When a pop-up sprinkler's riser reaches the top, something has to stop it, guide it and seat its return spring, all in one place. Taking the floor of the nest above as datum, the nest is Ø26.2 mm with an R0.7 corner and has a Ø22.2 mm opening in its floor; the riser slides through, Ø20.2 mm at its thickest, until a step of Ø21.6 mm with an R0.2 root arrives 1.2 mm below the datum, where the spring (Ø25.5 mm outside, Ø22.5 mm inside) also bears. In a 12 bar surge the step pushes with 360 N and the spring adds 21 N. The part works wet and gritty for 8,000 cycles, is dropped in by hand, and is needed 500,000 times a year.

Sliding in gritty water and a hard stop call for acetal, moulded with a straight pull.

The bore is Ø20.5 mm: 0.15 mm a side round the riser, yet small enough to catch the step. The flat of the step begins outside its rounded root, at a radius of 10.28 mm, so contact is π(10.8² − 10.28²) = 34 mm², and a surge gives 360 / 34 = 11 MPa. The ring is 1.2 mm thick and overhangs the nest's opening by only 0.85 mm, so it bends little.

Its outside is Ø25.8 mm, 0.2 mm a side loose in the nest. Both outer edges are R0.5 to clear the nest's corner, so it can go in either way up. The spring holds it there and no fastening is needed. A flat 0.6 mm deep on the rim takes the gate's stub.

The part in FreeCAD (millimetres):

```python
"""Stop ring. Origin on its underside, 1.2 mm below the nest's floor. It goes in either way up, and the spring holds it in the nest."""

import FreeCAD as App
import Part
from FreeCAD import Vector

PLAY = 0.2  # a side, between mouldings that slide
ROOT = 0.5  # radius of the outer edges
GATE_SINK = 0.6  # a flat keeps the gate's vestige clear of the nest's wall
HEEL_R = 10.25
NEST_R = 13.1
STOP_RING_T = 1.2  # the ring seats the spring, guides the riser and is its top stop


def gate_flat(rim_r, z, height):
    """What a gate's flat takes off the +x side of a rim that stands on height z."""
    return Part.makeBox(
        2 * GATE_SINK, 2 * rim_r, height, Vector(rim_r - GATE_SINK, -rim_r, z)
    )


rim_r = NEST_R - PLAY
ring = Part.makeCylinder(rim_r, STOP_RING_T)
ring = ring.makeFillet(ROOT, [e for e in ring.Edges if isinstance(e.Curve, Part.Circle)])
ring = ring.cut(Part.makeCylinder(HEEL_R, STOP_RING_T))
ring = ring.cut(gate_flat(rim_r, 0, STOP_RING_T))

result = ring
Part.show(result)
```
